- Swings out to strike a bell's gong when a rod is pushed, and by its own weight lifts the rod again.
- Datum: the pivot, x = z = 0; the axis runs along y. The pin is 2.5 mm, tight in the clapper, between lugs 7 mm apart.
- Rod: vertical, at x = -7.5, with a flat foot 3.4 mm across. Foot height is 4.0 mm at rest and -1.0 mm when pressed. Rod and button weigh 11.5 g.
- Gong: the inner wall runs straight from (27.4, -4.5) to the rim at (31.6, -16).
- With the rod held down, the head must stay 1 to 2 mm off the wall; after a tap it flies on and hits 2 to 6 mm above the rim.
- A post stands at x = -10.5 to -4.5, with a 9 mm wide window facing the head and, from there up to z = 8.5, a 7 mm wide slot for the arm.
- Worst push: 150 N.
- 3,000 a year, indoors.

Weight and reach pull together here: a heavy head far out strikes well and lifts the rod. The head is a 16.5 mm ball with a blunt tip, 26.7 mm from the pivot, about 20 g in brass CC754S. At rest the shank hangs 16° outward, giving 148 g·mm against the plunger's 90.

An 8 mm arm puts its nose under the rod, within 0.5 mm of the rod's axis. Five millimetres of push swing the head 37° and leave it 1.5 mm off the wall. Four degrees more and it strikes about 4 mm above the rim.

The shank is 4.5 mm thick and tapers from 7 to 3.6 mm. Under 150 N it sees about 31 MPa, and the 4.5 mm wide arm about 39.

It is sand cast flat, parted through the head's axis. The 2.48 mm pivot hole and the nose, of 2.5 mm radius, are cut in one set-up, because their distance sets the gap. The barrel's ends are faced to 6.7 mm, since a sand casting will not hold 0.3 mm of play between the lugs. The pattern carries 1 mm more there and round the nose than the program draws.

CAD program (OpenSCAD, mm):

```openscad
/*
Clapper. Origin at the pivot, drawn with the shank plumb along -z; at rest in the bell it is turned 16 degrees, head towards +x.
*/

$fn = 96;

DRAFT = 2;
LUG_GAP = 7;
PIVOT_HOLE = 2.48;

// bud-shaped head
CLAPPER_L = 26.7;
HEAD_R = 8.25;
TIP_R = 3.5;
NECK_R = 2.5;
CHEEK_ANGLE = 45;

BARREL_R = 3;
BARREL_L = LUG_GAP - 0.3;

// flat shank, tapering from the pivot into the head
WEB_T = 4.5;
WEB_R = 3.5;
WEB_TIP = 1.8;
WEB_FILLET = 2;

// the rod stands on the milled nose of this arm
ARM_L = 8;
ARM_W = 4.5;
ARM_ROOT = 6;
NOSE_R = 2.5;

REST_LEAN = 16;
ARM_RISE = 11;
TIP_Z = -CLAPPER_L - sqrt(pow(HEAD_R, 2) - pow(TIP_R, 2));
NOSE_X = -ARM_L * cos(ARM_RISE + REST_LEAN);  // x and z on the clapper
NOSE_Z = ARM_L * sin(ARM_RISE + REST_LEAN);

ARC_STEPS = 40;

// Points along an arc; first = 1 leaves out the starting point.
function arc(c, r, a0, a1, first = 0) = [
    for (i = [first:ARC_STEPS])
        let (a = a0 + (a1 - a0) * i / ARC_STEPS)
        c + r * [cos(a), sin(a)]
];

// Crossing of two lines, each given by the angle of its normal and its distance from the origin.
function meet(a1, d1, a2, d2) =
    [d1 * sin(a2) - d2 * sin(a1), d2 * cos(a1) - d1 * cos(a2)] / sin(a2 - a1);

// Outline of the shank and its arm, counterclockwise, with every side moved in by inset.
function web_outline(inset) =
    let (
        side_a = atan((WEB_R - WEB_TIP) / CLAPPER_L),
        side_d = WEB_R * cos(side_a),
        arm_a = atan2(NOSE_Z + ARM_ROOT, NOSE_X),  // from the root of the arm to its nose
        arm_d = -ARM_ROOT * cos(arm_a),  // from the pivot to the axis of the arm
        upper_a = arm_a - 90
            + acos((ARM_W / 2 + WEB_FILLET - arm_d) / (WEB_R + WEB_FILLET)),
        upper = (WEB_R + WEB_FILLET) * [cos(upper_a), sin(upper_a)],
        lower = meet(arm_a + 90, arm_d + ARM_W / 2 + WEB_FILLET,
                     180 + side_a, side_d + WEB_FILLET),
        start_a = acos((side_d - inset) / (WEB_R - inset)) - side_a
    )
    concat(
        arc([0, 0], WEB_R - inset, start_a, upper_a),
        // both roots of the arm are filleted
        arc(upper, WEB_FILLET + inset, upper_a + 180, arm_a + 90, first = 1),
        arc([NOSE_X, NOSE_Z], ARM_W / 2 - inset, arm_a - 90, arm_a + 90),
        arc(lower, WEB_FILLET + inset, arm_a - 90, side_a),
        [
            meet(180 + side_a, side_d - inset, 270, CLAPPER_L - inset),
            meet(270, CLAPPER_L - inset, 360 - side_a, side_d - inset)
        ]
    );

// Drafted both ways from the parting plane.
module web() {
    parting = web_outline(0);
    face = web_outline(WEB_T / 2 * tan(DRAFT));
    n = len(parting);

    polyhedron(
        points = concat(
            [for (p = face) [p[0], p[1], -WEB_T / 2]],
            [for (p = parting) [p[0], p[1], 0]],
            [for (p = face) [p[0], p[1], WEB_T / 2]]
        ),
        faces = concat(
            [[for (i = [0:n - 1]) i]],
            [[for (i = [n - 1:-1:0]) 2 * n + i]],
            [
                for (k = [0, n], i = [0:n - 1])
                    let (j = (i + 1) % n)
                    each [[k + i, k + n + i, k + n + j], [k + i, k + n + j, k + j]]
            ]
        )
    );
}

module barrel(barrel_l) {
    for (side = [0, 1])
        mirror([0, 0, side])
            cylinder(h = barrel_l / 2, r1 = BARREL_R,
                     r2 = BARREL_R - barrel_l / 2 * tan(DRAFT));
}

module head() {
    cheek_x = HEAD_R * cos(CHEEK_ANGLE);
    cheek_z = -CLAPPER_L + HEAD_R * sin(CHEEK_ANGLE);
    neck_arc_r = (cheek_x - NECK_R) / (1 - cos(CHEEK_ANGLE));
    neck_z = cheek_z + neck_arc_r * sin(CHEEK_ANGLE);

    rotate_extrude()
        polygon(concat(
            [[0, 0], [0, TIP_Z]],
            arc([0, -CLAPPER_L], HEAD_R, -acos(TIP_R / HEAD_R), CHEEK_ANGLE),
            arc([NECK_R + neck_arc_r, neck_z], neck_arc_r,
                180 + CHEEK_ANGLE, 180, first = 1)
        ));
}

// The clapper before it is drilled and its nose is milled.
module clapper_casting(barrel_l) {
    head();
    rotate([90, 0, 0]) {
        web();
        barrel(barrel_l);
    }
}

module nose() {
    rotate([90, 0, 0])
        translate([NOSE_X, NOSE_Z, 0])
            cylinder(h = WEB_T, r = NOSE_R, center = true);
}

module pivot_hole() {
    rotate([90, 0, 0])
        cylinder(h = 2 * BARREL_L, d = PIVOT_HOLE, center = true);
}

difference() {
    union() {
        clapper_casting(BARREL_L);
        nose();
    }
    pivot_hole();
}
```
